Two upright brackets each hold a roller, and a tennis ball forced between the rollers pushes the brackets apart. Please design the link that holds their tops together. Each bracket has a flat top with one M4 thread, both at the same height. The threads are 166 mm apart in the normal setting. The brackets can be reset so that this distance runs from 165 to 172 mm, and the same link must serve throughout. The link carries up to 16 N of pull. Balls pass well below it. It works outdoors on dry, sandy courts, and hands come near it during adjustment. One per machine, 100 a year.

At 16 N strength hardly matters: the section beside a slot is (14 − 4.5) × 3 = 28.5 mm², which gives 0.6 MPa. The shape follows from the adjustment.

A flat bar, laser-cut from 3 mm aluminium 5052, needs no bends and doesn't rust. It is 184 mm long and 14 mm wide with rounded corners. Each end has a slot 4.5 mm wide with 3.5 mm of travel, so the screws can stand anywhere from 165 to 172 mm apart. The clamped screws hold the setting by friction, which 16 N won't overcome. Beyond each slot 3.75 mm of metal remains. Tumbling takes off the sharp edges that a hand would meet.

The model, in build123d:

```python
"""Tie bar."""

from build123d import *

CUT = Mode.SUBTRACT
SIDES = {1: "right", -1: "left"}


def both(points): return [(s * p[0], *p[1:]) for s in SIDES for p in points]


M4_CLEAR = 4.5
PLATE_T = 3
GAP_TRAVEL = (-0.5, 3)
TIE_SCREW_X = 83

with BuildPart() as part:
    with BuildSketch():
        RectangleRounded(2 * (TIE_SCREW_X + 9), 14, 3)
        with Locations(*both([(TIE_SCREW_X + sum(GAP_TRAVEL) / 2, 0)])):
            SlotCenterToCenter(GAP_TRAVEL[1] - GAP_TRAVEL[0], M4_CLEAR, mode=CUT)
    extrude(amount=PLATE_T)

result = part.part
```
